When a drone's arm is dropped for packing, this part stops it and keeps it from swinging.

Datum: the arm's axis at its joint face; x outward, z up.

- Hinge pin: x -24, z -11.5 mm, across the arm.
- The folded arm's tongue is 10 mm wide and fills x -28.2 to -18.5 mm. It swings in from outboard. Its outboard edges are bevelled 1 mm, at 60°.
- The arm's body begins at z -35.5 mm, with a 3 mm radius round the tongue's root.
- A rubber buffer, 10 mm thick, 9 wide and 10 high, lies against the tongue's back, centred at z -27.7 mm.
- Mounting: frame plate at z -20 mm with an M4 thread above it at x -45 mm; a 2 mm shell below the plate has a 20.4 x 8.4 mm opening centred at x -48.2 mm.
- Loads: 1 kN inward through the buffer; hold the arm with about 1.5 N m.
- 400 a year, -20 to 55 °C.

Stopping and holding are separate jobs here. A solid face at x -38.2 mm backs the buffer and takes the 1 kN, while two slim jaws only hold.

The jaws are 3 mm thick, and their barbs, 19.6 mm from the root, overlap the tongue by 0.8 mm. Opening by 0.8 mm strains them by 1.5 × 3 × 0.8/19.6² = 0.9%, which nylon bears repeatedly. Their 60° flanks lie on the tongue's bevels, so a firm pull frees the arm. Ramps on top of the barbs let it in.

The foot passes the shell's opening and stands on the metal plate, so the screw does not squeeze the thin shell. One M4 screw holds it, with its head sunk 1.7 mm. A bevel under each jaw clears the tongue's root radius.

PA12 printed from powder needs no mould for these undercuts. The jaws lie flat in the layers, so bending does not pull the layers apart.

CAD program (build123d, mm):

```python
"""Fold catch. Two jaws snap over the folded tongue's bevels; the face between them backs the buffer."""

import math
from build123d import *

M4_CLEAR = 4.5
PLATE_T, FRAME_GAP = 1.5, 37
AXIS_H = PLATE_T + FRAME_GAP / 2
HULL_WALL = 2
PIN_X = -24
PIN_Z = -11.5
TONGUE_W = 10
TONGUE_PLAY = 0.2
TONGUE_TOP = -6
TONGUE_BEVEL = 1
FLANGE_D = 31.4
FOLDED_BACK = PIN_X - FLANGE_D / 2 - PIN_Z  # where the tongue's back lies, folded
BUFFER = (10, 9, 10)  # 90 Shore A
CATCH_TOP, CATCH_H, CATCH_SINK = -AXIS_H - HULL_WALL - 0.2, 11, 1.7
CATCH_FOOT, CATCH_SCREW_X = (20, 8), -45  # its foot passes the hull and stands on the lower plate
CATCH_FACE = FOLDED_BACK - BUFFER[0]  # which backs the buffer
JAW_TIP, JAW_T, JAW_BARB, JAW_RAMP, JAW_FLANK = -15.5, 3, 0.8, 3, 60  # the jaws grow from that face, and bend by 1%; degrees of the flank that holds
JAW_SLOPE = 1 / math.tan(math.radians(JAW_FLANK))  # of that flank, and of the tongue's bevel that it lies on
JAW_RELIEF_L, JAW_RELIEF_W, JAW_RELIEF_H = 19, 1, 1.5  # bevel under each jaw, from its tip, in which the tongue's root swings


def both_sides(half):
    return [*half, *((-x, y) for x, y in reversed(half))]


def level(z):
    return Plane.XY.offset(z)


half, back = (TONGUE_W + TONGUE_PLAY) / 2, CATCH_FACE - CATCH_FOOT[0]
crest = TONGUE_W / 2 - JAW_BARB
barb = PIN_X - PIN_Z + TONGUE_TOP - (TONGUE_BEVEL - JAW_BARB) * JAW_SLOPE  # where its flank ends
side = [(back, half + JAW_T), (JAW_TIP, half + JAW_T), (JAW_TIP, half + 0.5), (barb + 0.4, crest), (barb, crest), (barb - (half - crest) * JAW_SLOPE, half), (CATCH_FACE, half)]
with BuildPart() as catch:
    with BuildSketch(level(CATCH_TOP)) as plan:
        Polygon(*((x, -y) for x, y in side), *reversed(side), align=None)
        fillet([v for v in plan.vertices() if abs(v.X - CATCH_FACE) < 1e-4], 0.5)
        fillet(plan.vertices().group_by(Axis.X)[0], 4)
    extrude(amount=-CATCH_H)
    with BuildSketch(Plane.YZ.offset(JAW_TIP)):  # ramps on top of the barbs, where the tongue meets them first
        Polygon(*both_sides([(crest, CATCH_TOP - JAW_RAMP), (half, CATCH_TOP)]), align=None)
    extrude(amount=PIN_X - JAW_TIP, mode=Mode.SUBTRACT)
    with BuildSketch(level(CATCH_TOP - CATCH_H)):
        with Locations((JAW_TIP, 0)):
            RectangleRounded(2 * JAW_RELIEF_L, 2 * (half + JAW_RELIEF_W), 2)
    extrude(amount=JAW_RELIEF_H, taper=math.degrees(math.atan(JAW_RELIEF_W / JAW_RELIEF_H)), mode=Mode.SUBTRACT)
    with BuildSketch(level(CATCH_TOP)):
        with Locations((CATCH_FACE - CATCH_FOOT[0] / 2, 0)):
            RectangleRounded(*CATCH_FOOT, 2)
    extrude(amount=-AXIS_H - CATCH_TOP)
    with Locations(Location((CATCH_SCREW_X, 0, CATCH_TOP - CATCH_H), (180, 0, 0))):
        CounterBoreHole(M4_CLEAR / 2, 4.2, CATCH_SINK)

result = catch.part
```
